- Fixed axle for the wheel that tensions a crawler's track belt.
- Datum: the middle of the track, with distances along the axle.
- Two plates, 6 thick, have inner faces at ±22. Their level slots are 8.3 high and allow 10 of travel.
- In each plate an M3 screw lies lengthwise at ±25 and must draw the axle along the slot.
- The wheel has two plastic bushes of bore 10; their flanges end at ±21.7.
- Belt load on the wheel: 200 N.
- The wheel runs under water, without grease, among fine silt.
- 24 a year.

The screws pull on the axle itself, so each end has an M3 thread straight through it at ±25 mm. With both screws in, the axle cannot turn, and only the wheel moves on its bushes.

The middle is 9.85 mm across, which gives the bushes 0.15 mm of play for silt. The ends step down to 8 mm for the slots. The shoulders stand at ±21.9 mm: 0.1 mm from each plate, so the axle slides when the belt is tensioned, and 0.2 mm beyond the bush flanges.

Strength is no issue. Each end carries 100 N; even taken over the full 25 mm to the middle, that is only 27 MPa. Stainless 316 is chosen for bare running in water. The piece is turned on a centre, then cross-drilled and tapped in a jig.

The model, in CadQuery:

```python
"""Idler axle."""

import cadquery as cq

LEFT, RIGHT = -1, 1  # the sign of z at the axle's two ends
SIDES = (LEFT, RIGHT)
AXLE_D = 9.85
JOURNAL_D = 8
PLATE = 6
TRACK_GAP = 44
TAP_D = 3

IDLER_SHOULDER, IDLER_TIP = TRACK_GAP / 2 - 0.1, TRACK_GAP / 2 + PLATE


def barrel(d, half_length, edge=0.5):
    """A cylinder with both edges broken."""
    return cq.Workplane("XY").circle(d / 2).extrude(half_length, both=True).edges("%CIRCLE").chamfer(edge)


tapped = (
    cq.Workplane("YZ")
    .pushPoints([(0, s * (TRACK_GAP + PLATE) / 2) for s in SIDES])
    .circle(TAP_D / 2)
    .extrude(JOURNAL_D, both=True)
)

axle = barrel(JOURNAL_D, IDLER_TIP, 0.3).union(barrel(AXLE_D, IDLER_SHOULDER, 0.3)).cut(tapped)

result = axle
```
